The tail cover of a round indoor robot spans 62.3° to 183° about its axis, heights z from the floor, between a bumper of radius 270 with its top at z = 60.5 and a laser slit from z = 210 to 220; it locates on a plate of radius 256 from z = 150 to 155 and on a rim above the slit with 4.5 mm holes at 65° and 135°, radius 244. At 90° it carries two charging strips, 70 x 9 x 5 mm, at z = 118 and 134 with their faces at radius 260, each held by two M4 screws 50 mm apart in 6 mm brass sleeves 11 mm long that carry 10 A, and below them at z = 88 a snap-in rocker switch for a 28 x 22 mm cutout, 6 mm proud, which the charger must not touch. An ultrasonic sensor with two 14 mm eyes 25 mm apart and screws 54 mm apart looks out at 138°, z = 126; 30 covers are needed yearly.

The charging contacts shape this cover. A block of plastic behind the skin has its recess floor at radius 255, so the 5 mm strips end at 260, 10 mm behind the bumper, where a wall or the flat side of a passing cart can't bridge them. A cart's corner 7 to 31 mm thick still could, so a diode in the charging line keeps the strips dead away from the dock.

The floor is 10.6 mm thick, 0.4 mm less than the length of the brass sleeves. Its holes are 6.3 mm, so that each screw can clamp strip and sleeve metal to metal, and one on each strip its terminal too. If the current's joint were clamped through nylon, creep would loosen it. A floor of the sleeves' own 11 mm would risk that: a powder print may come out 0.3 mm too thick, and the sleeves would then end below the floor's face. At 10.6 mm, with the floor's back at radius 244.4, they stand at least 0.1 mm proud. The strips have up to 0.7 mm of play in the cover, so until the charger presses them home they may end at 260.7, still 9.3 mm behind the bumper, but their joints stay tight.

The switch sits in a well with its seat at radius 258. Its top then reaches 264, still inside the 265 mm skin. The well's floor is 3 mm, thin enough for the snap catches.

I print the whole cover in PA12 powder, since these pockets would need slides in a mould that 30 parts can't repay. Three forks with 0.5 mm of play hold it to the plate, and two bosses with M4 inserts meet the rim.

The model, in build123d:

```python
"""Far shell."""

import math
from build123d import *

XP, YP, UP = Vector(1, 0, 0), Vector(0, 1, 0), Vector(0, 0, 1)
DOWN = -UP
CLEAR = {3: 3.4, 4: 4.5, 5: 5.5, 6: 6.6, 8: 9}  # clearance holes, ISO 273
PILOT = 2.3  # for 2.9 tapping screws in plastic


def span(size, middle=0):
    return middle - size / 2, middle + size / 2


def polar(r, *angles):
    return [(r * math.cos(math.radians(a)), r * math.sin(math.radians(a))) for a in angles]


BASE_R, SHELL_WALL, SHELL_BOTTOM, SHELL_TOP, SHELL_TUCK = 265, 3, 62, 210, 4
SHELL_ARCS = {"Near shell": (196.5, 308), "Front shell": (-51.7, 62), "Far shell": (62.3, 183), "Service panel": (183.3, 195.6)}
SHELL_RIBS = {"Near shell": (209, 255, 305), "Front shell": (-49, 0, 55), "Far shell": (65, 125, 179), "Service panel": (186,)}
SHELL_LUGS = {"Near shell": (305,), "Front shell": (-49, 55), "Far shell": (65, 135), "Service panel": ()}  # off the line of travel, and open to a driver from above
SHELL_CORNER = 12
LUG_R, LUG_D, LUG_H, INSERT_D, INSERT_L = 244, 10, 8, 5, 8
FORK_REACH, FORK_T, FORK_PLAY = 8, 4, 0.5
SONAR_ANGLES, SONAR_Z, SONAR_PITCH, SONAR_D = (222, -42, 42, 138), 126, 25, 14
CAMERA_ANGLE, CAMERA_Z, CAMERA_EYES, CAMERA_LEAD_Z = 275, 100, ((-24, 13), (2, 10), (22, 18)), 130
CAMERA_SLOT, CAMERA_SLOT_AT = (18, 3), (20, 22)
SENSOR_SEAT = 252
SONAR_EARS = 27
CAMERA_EARS = 42
HATCH_ANGLE, HATCH_Z, HATCH_W, HATCH_H = 191.5, 141, 22, 104
HATCH_SCREW_Z, TONGUE_SCREW_Z, HATCH_GRIP, HATCH_BACK = 179, (147, 115), 5, 7.5
PANEL_POST_FACE = BASE_R - HATCH_BACK - SHELL_WALL
DOCK_ANGLE, CONTACT_Z, CONTACT_SIZE, CONTACT_PITCH, CONTACT_SEAT = 90, (134, 118), (70, 9, 5), 50, (244.4, 255)  # charging strips, sunk 10 behind the bumper; the floor is 0.4 thinner than the 11 long sleeves, which stand proud of any print
CONTACT_SLEEVE_D = 6  # the terminal is clamped through brass
SWITCH_Z, SWITCH_SEAT, SWITCH_CUTOUT = 88, 258, (28, 22)  # KCD4 rocker, sunk out of the charger's way
DECK_Z = 240
DECK_T = 10
DECK_UNDER = DECK_Z - DECK_T
RIM_T = 10
INNER_R, INNER_UNDER, INNER_T = 256, 150, 5
INNER_Z = INNER_UNDER + INNER_T


def at(point, z=UP, x=None):
    """A place whose z axis points along z."""
    z = Vector(z)
    return Location(Plane(point, x_dir=x if x is not None else YP if abs(z.X) > 0.99 else XP if abs(z.X) < 0.01 else UP, z_dir=z))


def block(xs, ys, zs, mode=Mode.ADD):
    with Locations((min(xs), min(ys), min(zs))):
        Box(abs(xs[1] - xs[0]), abs(ys[1] - ys[0]), abs(zs[1] - zs[0]), align=Align.MIN, mode=mode)


def pegs(d, length, way, *points, mode=Mode.ADD):
    with Locations(*[at(p, way) for p in points]):
        Cylinder(d / 2, length, align=(Align.CENTER, Align.CENTER, Align.MIN), mode=mode)


def holes(d, depth, way, *points):
    pegs(d, depth, way, *points, mode=Mode.SUBTRACT)


def outline(points, plane=Plane.XY):
    """A sketch through corners (u, v) or (u, v, radius)."""
    with BuildSketch(plane, mode=Mode.PRIVATE) as sketch:
        Polygon(*[p[:2] for p in points], align=None)
        for u, v, r in (p for p in points if len(p) == 3):
            fillet(sketch.vertices().sort_by_distance((u, v, 0))[0], r)
    return sketch.sketch


def rounded(w, h, r, plane=Plane.XY, centre=(0, 0)):
    with BuildSketch(plane, mode=Mode.PRIVATE) as sketch:
        with Locations(centre):
            RectangleRounded(w, h, r)
    return sketch.sketch


def facing(angle, r, z):
    """A plane on the shell: x along its girth, y up, z outward."""
    out = Vector(*polar(1, angle)[0], 0)
    return Plane(out * r + UP * z, x_dir=UP.cross(out), z_dir=out)


def shell_turn(name):
    """Each shell is built about the diagonal of its own frame, and turned to its place by this angle."""
    first, last = SHELL_ARCS[name]
    return (min(first, HATCH_ANGLE) + last) / 2 - 45


def sensor_seat(plane, eyes, ears):
    pad = extrude(rounded(2 * ears + 10, 24, 4, plane), BASE_R - SENSOR_SEAT, mode=Mode.PRIVATE)
    add(pad & Cylinder(BASE_R - 1, 2 * SHELL_TOP, mode=Mode.PRIVATE))
    for x, d in eyes:
        holes(d + 0.6, 20, plane.z_dir, plane.from_local_coords((x, 0, 0)))
    holes(PILOT, 7.5, plane.z_dir, *[plane.from_local_coords((x, 0, 0)) for x in (ears, -ears)])


RIM_UNDER = DECK_UNDER - RIM_T
SONAR_EYES = ((-SONAR_PITCH / 2, SONAR_D), (SONAR_PITCH / 2, SONAR_D))
name = "Far shell"

(first, last), turn, inside = SHELL_ARCS[name], shell_turn(name), BASE_R - SHELL_WALL
wall = [(BASE_R - SHELL_TUCK, SHELL_BOTTOM), (BASE_R, SHELL_BOTTOM + 12, 40), (BASE_R, SHELL_TOP, 4), (inside - 4, SHELL_TOP), (inside - 4, SHELL_TOP - SHELL_WALL),
        (inside, SHELL_TOP - SHELL_WALL, 1), (inside, SHELL_BOTTOM + 12, 37), (inside - SHELL_TUCK, SHELL_BOTTOM)]
with BuildPart() as part:
    revolve(outline(wall, Plane.XZ.rotated((0, 0, first - turn))), Axis.Z, last - first)
    for angle in SHELL_RIBS[name]:
        with Locations(Rotation(0, 0, angle - turn)):
            block((inside - 4, inside + 1), span(2.5), (SHELL_BOTTOM + 20, SHELL_TOP - 2))  # rib
            block((INNER_R - FORK_REACH, inside + 1), span(LUG_D), (INNER_UNDER - FORK_T, INNER_Z + FORK_T))  # fork on the inner plate's edge
            block((0, INNER_R + FORK_PLAY), span(LUG_D), (INNER_UNDER - FORK_PLAY, INNER_Z + FORK_PLAY), Mode.SUBTRACT)
    for angle in SHELL_LUGS[name]:
        with Locations(Rotation(0, 0, angle - turn)):
            block((LUG_R, inside + 0.5), span(LUG_D), (SHELL_TOP - LUG_H - 1, SHELL_TOP - 1))  # lug and boss, screwed to the top rim from above
            pegs(LUG_D, RIM_UNDER - SHELL_TOP + LUG_H + 1, DOWN, (LUG_R, 0, RIM_UNDER))
            holes(INSERT_D, INSERT_L + 1.5, DOWN, (LUG_R, 0, RIM_UNDER))
    for angle in (a for a in SONAR_ANGLES if first < a < last):
        sensor_seat(facing(angle - turn, SENSOR_SEAT, SONAR_Z), SONAR_EYES, SONAR_EARS)
    if first < CAMERA_ANGLE < last:
        sensor_seat(facing(CAMERA_ANGLE - turn, SENSOR_SEAT, CAMERA_Z), CAMERA_EYES, CAMERA_EARS)
        lead = facing(CAMERA_ANGLE - turn, SENSOR_SEAT, CAMERA_LEAD_Z)
        holes(9, 20, lead.z_dir, lead.origin)
        extrude(rounded(*CAMERA_SLOT, 1, facing(CAMERA_ANGLE - turn, SENSOR_SEAT, CAMERA_Z), CAMERA_SLOT_AT), 20, mode=Mode.SUBTRACT)
        reach = SHELL_CORNER + 1
        extrude(outline([(-1, 1), (reach, 1), (reach, 0.1), (-0.1, 0.1, SHELL_CORNER), (-0.1, -reach), (-1, -reach)], facing(first - turn, BASE_R, SHELL_TOP)), 12, both=True, mode=Mode.SUBTRACT)
        with Locations(facing(HATCH_ANGLE - turn, PANEL_POST_FACE, 0)):
            heights, bosses = (min(TONGUE_SCREW_Z) - 8, HATCH_SCREW_Z + 8), [(0, z, SHELL_WALL) for z in TONGUE_SCREW_Z]
            block((-8, 33), heights, (0, SHELL_WALL))  # tongue: the service panel is screwed to it, and through it to the post
            block((25, 33), heights, (0, 7))
            holes(CLEAR[4], SHELL_WALL, UP, (0, HATCH_SCREW_Z, 0))
            pegs(LUG_D, INSERT_L, DOWN, *bosses)
            holes(INSERT_D, INSERT_L, DOWN, *bosses)
    if first < HATCH_ANGLE < last:
        hatch = facing(HATCH_ANGLE - turn, BASE_R, HATCH_Z)
        extrude(rounded(HATCH_W + 5, HATCH_H + 5, 6, hatch.offset(-2)), 2 - HATCH_BACK)
        extrude(rounded(HATCH_W, HATCH_H, 4, hatch), -2.5, mode=Mode.SUBTRACT)
        extrude(rounded(HATCH_W - 12, HATCH_H - 16, 3, hatch), -HATCH_GRIP, mode=Mode.SUBTRACT)  # finger grip
        holes(CLEAR[4], HATCH_BACK, -hatch.z_dir, *[hatch.from_local_coords((0, z - HATCH_Z, 0)) for z in (HATCH_SCREW_Z, *TONGUE_SCREW_Z)])
    if first < DOCK_ANGLE < last:
        dock, middle = facing(DOCK_ANGLE - turn, CONTACT_SEAT[0], 0), (0, sum(CONTACT_Z) / 2)
        pad = extrude(rounded(CONTACT_SIZE[0] + 12, 37, 8, dock, middle), BASE_R - CONTACT_SEAT[0], mode=Mode.PRIVATE)
        add(pad & Cylinder(BASE_R - 1, 2 * SHELL_TOP, mode=Mode.PRIVATE))
        extrude(rounded(CONTACT_SIZE[0] + 6, 31, 5, dock.offset(CONTACT_SEAT[1] - CONTACT_SEAT[0]), middle), 15, mode=Mode.SUBTRACT)
        holes(CONTACT_SLEEVE_D + 0.3, 15, dock.z_dir, *[dock.from_local_coords((x, z, 0)) for x in span(CONTACT_PITCH) for z in CONTACT_Z])
        well, (w, h) = facing(DOCK_ANGLE - turn, SWITCH_SEAT, SWITCH_Z), SWITCH_CUTOUT
        extrude(rounded(w + 14, h + 12, 5, well.offset(-SHELL_WALL)), inside + 1 + SHELL_WALL - SWITCH_SEAT)
        extrude(rounded(w + 8, h + 6, 2, well), 15, mode=Mode.SUBTRACT)
        extrude(rounded(w, h, 0.5, well), -SHELL_WALL, mode=Mode.SUBTRACT)

result = part.part
```
